Inside a robot's forearm joint a hollow shaft spins at up to 2,500 rpm, and motor leads pass through its middle. They need a smooth wall between them and the shaft.

Measure from the floor of the seat in the forearm, going backward along the joint's axis. The seat is 50.1 mm across and 7 mm deep; the part is fixed there and turns with the forearm, ±190°. The spinning shaft's narrowest bore is 51.5 mm. At the rear a plastic bush with a 50.3 mm bore carries the free end. The bush's bore starts 191 mm from the datum and ends at a shoulder at 204 mm. The part mustn't press on that shoulder.

Inside runs a 28 mm cable guide, on the same axis and also turning with the forearm, with four leads of up to 6.5 mm beside it. They want a ring at least 8 mm wide. The joint is greased. We need 2,000 a year.

Seat, bush and shaft all point to a plain tube 50 mm outside, which runs 0.75 mm clear of the spinning shaft. The leads ask for at least 28 + 2 × 8 = 44 mm inside. A stock wall of 1.5 mm gives 47 mm and a ring 9.5 mm wide.

Drawn stainless 304 comes in this size, needs no coating that the leads could wear off, and stands the grease. Stock tube may be some 0.25 mm over or under 50 mm, though, and one of 50.25 mm won't enter the 50.1 mm seat. So the work is to saw it to length, turn the front 8 mm to 50 mm, +0/-0.1, wherever it is larger, and tumble it, which breaks the edges that the leads cross.

The length is 203 mm. That fills the 7 mm seat, where retaining compound takes up the play, 0.1 mm at the nominal size and 0.35 mm with the smallest tube, so it must be a gap-filling grade good for 0.5 mm, and puts 12 mm into the bush. It ends 1 mm short of the bush's shoulder, so tolerances in the housing can't load the tube endwise.

The model, in OpenSCAD:

```openscad
// Liner tube.

$fn = 96;

reducer_4_out = 25;
seat_4 = 256;
liner_d = 50;
liner_wall = 1.5;
liner_sunk = 7;
liner_rear = 85;
liner_length = seat_4 + reducer_4_out + liner_sunk - liner_rear;
eps = 0.01;

module tube(diameter, wall, length) {
    difference() {
        cylinder(h = length, d = diameter);
        translate([0, 0, -eps])
            cylinder(h = length + 2 * eps, r = diameter / 2 - wall);
    }
}

tube(liner_d, liner_wall, liner_length);
```
